- Hinge pin of a prosthetic finger's second joint.
- Datum: the finger's middle plane.
- It is fixed in a moulded nylon tongue 12 mm wide, whose middle 4 mm is an open slot. The seat is reamed to 2.97 mm, and the nylon swells by up to 0.8 % in damp air.
- A nylon fork turns on its ends. The fork's ears lie from 6.2 to 8.1 mm each side, with 3.15 mm holes.
- The fork loads the pin with up to about 130 N, through 98 degrees of slow swing.
- It must not creep sideways, and nothing may stick out past the ears.
- Indoors, under a glove, sometimes damp with sweat.
- One per digit: 1,250 a year.

The pin has to stay tight in a material that grows. Ground to 3.03 mm, it starts 0.06 mm tight in the 2.97 mm seat. Swelling of 0.8 % opens the seat by 0.024 mm, which leaves 0.036 mm before tolerances.

Two grooves, 2.85 mm across and 0.7 mm wide, lie 3 mm from the middle on each side, inside the two halves of the seat. The nylon closes into them and keeps the pin from creeping sideways.

The length is 16.2 mm, flush with the ears. With 0.3 mm chamfers each ear bears on 1.6 mm, so 65 N gives 65 / (1.6 × 3.03) = 13 MPa. That is acceptable for slow swings on nylon.

Stainless 303 turns easily and stands occasional sweat. The pin is turned from both ends, then ground.

The model, in CadQuery:

```python
"""Joint pin."""

import cadquery as cq

JOINT_PIN_D, JOINT_PIN_L, JOINT_PIN_CHAMFER, NYLON_PRESS = 3, 16.2, 0.3, 0.03
PIN_RING_D, PIN_RING_Z, PIN_RING_W = 2.85, 3, 0.7
SIDES = (-1, 1)

pin = (
    cq.Workplane("XY")
    .circle((JOINT_PIN_D + NYLON_PRESS) / 2)
    .extrude(JOINT_PIN_L / 2, both=True)
    .edges("%CIRCLE and (<Z or >Z)")
    .chamfer(JOINT_PIN_CHAMFER)
)

# the nylon closes into two rings
for s in SIDES:
    ring = (
        cq.Workplane("XY")
        .workplane(offset=s * (PIN_RING_Z + PIN_RING_W / 2))
        .circle(JOINT_PIN_D)
        .circle(PIN_RING_D / 2)
        .extrude(PIN_RING_W / 2, both=True)
    )
    pin = pin.cut(ring)

result = pin
```
